- Closes the cable opening in a robot's base and carries its electrical connections.
- Seen from outside, from the opening's centre: opening 220 wide × 150 high; M6 threads in the casting at (±121, ±50) and (±60, ±87). A foam gasket lies between.
- Outside: a socket with a 90 × 124 flange, a body of 70 × 84 that passes through, and M5 screws on 65 × 110.
- Inside: a circuit board, 84 × 90, on M3 standoffs spaced 74 × 80.
- A battery holder, 33 mm thick, is opened from outside; two M5 screws 52 mm apart.
- The room behind is under slight air pressure and must stay tight, IP54.
- The heavy plug is pulled by hand.
- 40 a year.

Everything here is holes in a flat sheet, so I laser-cut it from S355. At 6 mm it takes M5 and M3 threads directly, which saves loose nuts behind a closed panel, and it stays flat on the gasket when someone pulls the plug.

The plate is 260 × 192 mm with 24 mm corners, and covers the opening and all eight screws. The job is to fit three things into 220 × 150. The socket's cut-out, 72 × 86 mm, is 40 mm left of centre. The right half is shared: the board's centre is at (62, −25), which keeps its edges inside the opening, and the battery's 34 mm hole is above it at (62, 48).

So the cell can be changed by unscrewing its cap, while plate and gasket stay in place. The eight fixing holes are 6.6 mm plain. The M5 and M3 holes are left out of the laser's cut, then drilled 4.2 and 2.5 mm and tapped: 2.5 mm is less than half the plate's thickness, too small for a clean laser hole. All ten threads run right through into the pressurised room, so their screws and standoffs are set with thread-locking sealant. The socket has 1 mm of gap all round in its cut-out and the battery holder 0.5 mm, so both flanges are set on the plate with liquid sealant.

The model, in FreeCAD:

```python
"""Connector plate."""

import FreeCAD as App
import Part
from FreeCAD import Vector

CLEAR = {3: 3.4, 4: 4.5, 5: 5.5, 6: 6.6, 8: 9, 10: 11, 12: 13.5, 16: 17.5, 20: 22}  # ISO 273


def grid(xs, ys):
    return [(x, y) for x in xs for y in ys]


BOX_SPOTS = grid((-121, 121), (-50, 50)) + grid((-60, 60), (-87, 87))
PLATE_T, PLATE_W, PLATE_H, COVER_R = 6, 260, 192, 24
SOCKET_CUT = (72, 86)
SOCKET_SPOTS = grid((-32.5, 32.5), (-55, 55))
SOCKET_AT = -40
BOARD_AT = (62, -25)
BOARD_SPOTS = grid((-37, 37), (-40, 40))
CELL_AT = (62, 48)
CELL_CUT = 34
CELL_SPOTS = grid((-26, 26), (0,))


def rounded_block(width, height, radius, x=0, y=0, z=0, thickness=PLATE_T):
    """A block centred on x, y that stands on z, with its upright edges rounded."""
    block = Part.makeBox(width, height, thickness, Vector(x - width / 2, y - height / 2, z))
    upright = [e for e in block.Edges if e.BoundBox.ZLength > thickness / 2]
    return block.makeFillet(radius, upright)


def through_holes(d, spots, at=(0, 0)):
    """Cutters for round holes through the plate, with the spots measured from a point."""
    return [Part.makeCylinder(d / 2, PLATE_T + 2, Vector(at[0] + x, at[1] + y, -1)) for x, y in spots]


CONNECTOR_HOLES = [(5, SOCKET_SPOTS, (SOCKET_AT, 0)),
                   (3, BOARD_SPOTS, BOARD_AT),
                   (5, CELL_SPOTS, CELL_AT)]

plate = rounded_block(PLATE_W, PLATE_H, COVER_R)
cutters = through_holes(CLEAR[6], BOX_SPOTS)
cutters.append(rounded_block(*SOCKET_CUT, 3, SOCKET_AT, 0, -1, PLATE_T + 2))
cutters += through_holes(CELL_CUT, [CELL_AT])
for d, spots, at in CONNECTOR_HOLES:
    cutters += through_holes(d, spots, at)

result = plate.cut(cutters)
Part.show(result)
```
